This panel carries a centrifuge's keypad and closes the housing's front. Datum: centre line, 190 mm above the bench; x across, y up the keypad's 60° slope.

A glued foil covers the slope, dishing 0.3 mm at 22 keys:
- 12.5 mm round: (-102, 28/46/64), (-120, 46), (-84, 46/11/-9), (0/±43.5, 11/-9), (85, 46)
- 14 mm: (108, 24/68); 20 mm: (108, 46)
- five 18 x 8 mm, 21.25 mm apart, at y 79

Beneath, a 122 x 42 x 1 mm pane shows 116 x 36 mm of display at (0, 46).

The control board lies 8 mm behind the slope, with screws at (±122, 58), (±112, 5), (±68, 72), (±22, 1). Chassis tabs: 12 mm behind, (±142, 28/54).

The housing's opening: 299.8 mm wide at the foot, 40 mm above the bench; 295.5 mm at the arched top, y 82.4 to 92.4. Ethanol runs down it. 2,000 yearly.

Keys, display, board and chassis line up square to the slope, so the mould opens in that direction. The 22 key openings, the window and 12 screw posts then come free without slides, and the foil hides the sprue's scar. The material is flame-retardant PC-ABS, 3 mm thick.

Round openings are 1.5 mm larger than their keys all round, which gives the foil room to dish. The long keys get only 0.5 mm at their ends: that leaves 2.25 mm between openings, where 1.5 mm would leave 0.25. The pane sits in a recess 1 mm deep, so the foil crosses its edge flat.

Eight posts reach 8 mm back to the board and four reach 12 mm to the chassis, for self-tapping screws.

The seam to the housing is 0.8 mm, and a tongue laps 2 mm behind at the top and both sides. It leads spills down the seam and holds in the lower front, which has no screws.

CAD program (FreeCAD, mm):

```python
"""Front panel."""

import FreeCAD as App
import Part
from FreeCAD import Vector

SIDES = (-1, 1)
WALL = 3
SEAM = 40
BROW = -249
CREASE = 152
BASE = 44
SLOPE = 60
PANEL = App.Placement(Vector(0, -306, 190), App.Rotation(Vector(1, 0, 0), SLOPE))
PANEL_FOOT = 149.5
PANEL_HALF = 147.5
PANEL_TOP = 82
PANEL_CROWN = 92
KEY_PLAY = 1.5
KEY_SIZES = {"Round key": (12.5, 12.5), "Function key": (12.5, 12.5), "Lit key": (14, 14), "Start key": (20, 20), "Program key": (18, 8)}
MENU_X, KEY_ROW, MENU_PITCH, START_X = -102, 46, 18, 108
KEY_SPOTS = {
    "Round key": [(MENU_X + i * MENU_PITCH, KEY_ROW + j * MENU_PITCH) for i, j in ((0, 1), (-1, 0), (0, 0), (1, 0), (0, -1))]
    + [(43.5 * i, y) for i in (-1, 0, 1) for y in (11, -9)] + [(85, KEY_ROW)],
    "Function key": [(MENU_X + MENU_PITCH, y) for y in (11, -9)],
    "Lit key": [(START_X, KEY_ROW + 22 * s) for s in SIDES],
    "Start key": [(START_X, KEY_ROW)],
    "Program key": [(21.25 * i, 79) for i in range(-2, 3)],
}
KEYS = [(at, KEY_SIZES[kind]) for kind, spots in KEY_SPOTS.items() for at in spots]
WINDOW, DISPLAY, PANE_T = (116, 36), (122, 42), 1
CONTROL_DEPTH = 8
TAB_DEPTH = 12
CONTROL_SCREWS = [(s * x, y) for s in SIDES for x, y in ((122, 58), (112, 5), (68, 72), (22, 1))]
PANEL_SCREWS = [(s * 142, y) for s in SIDES for y in (28, 54)]


def arched(half, side, middle, z):
    """A wire at height z: an arc across the middle, closed by straight sides down or up to y = -200."""
    left, right = Vector(-half, side, z), Vector(half, side, z)
    arc = Part.Arc(left, Vector(0, middle, z), right).toShape()
    rest = Part.makePolygon([right, Vector(half, -200, z), Vector(-half, -200, z), left])
    return Part.Wire([arc] + rest.Edges)


def panel_room(gap):
    """What the front panel takes of the body, between the two seams."""
    face = Part.Face(arched(CREASE, PANEL_TOP + gap, PANEL_CROWN + gap, -100))
    room = face.extrude(Vector(0, 0, 200)).transformed(PANEL.toMatrix())
    foot, head, y = PANEL_FOOT + gap, PANEL_HALF + gap - 0.3, BROW - 6
    corners = [(-foot, SEAM), (foot, SEAM), (head, 280), (-head, 280), (-foot, SEAM)]
    front = Part.Face(Part.makePolygon([Vector(x, y, z) for x, z in corners]))
    return room.common(front.extrude(Vector(0, -80, 0)))


def rounded_block(width, height, radius, depth, at):
    """A block with rounded corners, centred on at, from the panel's face down to depth."""
    block = Part.makeBox(width, height, depth, Vector(at[0] - width / 2, at[1] - height / 2, -depth))
    return block.makeFillet(radius, [e for e in block.Edges if e.BoundBox.ZLength > depth / 2])


def key_shape(size, more, depth, at):
    if size[0] == size[1]:
        return Part.makeCylinder(size[0] / 2 + more, depth, Vector(at[0], at[1], -depth))
    return rounded_block(size[0] + 2 * more, size[1] + 2 * more, 2.5 + more, depth, at)


def breast(inset):
    """The front below the keypad's plane; it swells from the plinth up to the keypad's chin."""
    sections = [
        arched(160, side + inset, middle + inset, z)
        for z, side, middle in ((SEAM - 10, -308.8, -313.5), (SEAM + 260, -303, -328.5))
    ]
    above = Part.makeBox(400, 600, 200, Vector(-200, -300, -inset)).transformed(PANEL.toMatrix())
    return Part.makeLoft(sections, True).cut(above)


# it laps behind the housing, holds the apron in and leads spills down the seams
tongue = breast(WALL - 1).common(panel_room(-0.1))
tongue = tongue.fuse(breast(WALL + 1.2).common(panel_room(2.4))).removeSplitter()
tongue = tongue.cut(breast(2 * WALL)).cut(panel_room(-2.4))
tongue = tongue.cut(Part.makeBox(400, 200, BASE + 2, Vector(-200, -400, 0)))

p = breast(0).cut(breast(WALL)).common(panel_room(-0.4))
p = p.fuse(tongue).removeSplitter()
p = p.transformed(PANEL.inverse().toMatrix())

for spots, depth, d, pilot, deep in ((CONTROL_SCREWS, CONTROL_DEPTH, 6.6, 2.4, 7), (PANEL_SCREWS, TAB_DEPTH, 7.4, 2.8, 10)):
    feet = [Vector(x, y, -depth) for x, y in spots]
    p = p.fuse([Part.makeCone(d / 2, d / 2 + 0.2, depth - 1, foot) for foot in feet]).removeSplitter()
    p = p.cut([Part.makeCone(pilot / 2 + 0.05, pilot / 2 - 0.05, deep, foot) for foot in feet])

openings = [
    key_shape((max(size[0] - 2, size[1]), size[1]), KEY_PLAY, WALL, at)  # room for the foil to dish
    for at, size in KEYS
]
openings.append(rounded_block(*WINDOW, 1, WALL, (0, KEY_ROW)))
p = p.cut(openings)
# the pane's seat
p = p.cut(rounded_block(DISPLAY[0] + 0.6, DISPLAY[1] + 0.6, 1, PANE_T, (0, KEY_ROW)))

result = p.removeSplitter()
Part.show(result)
```
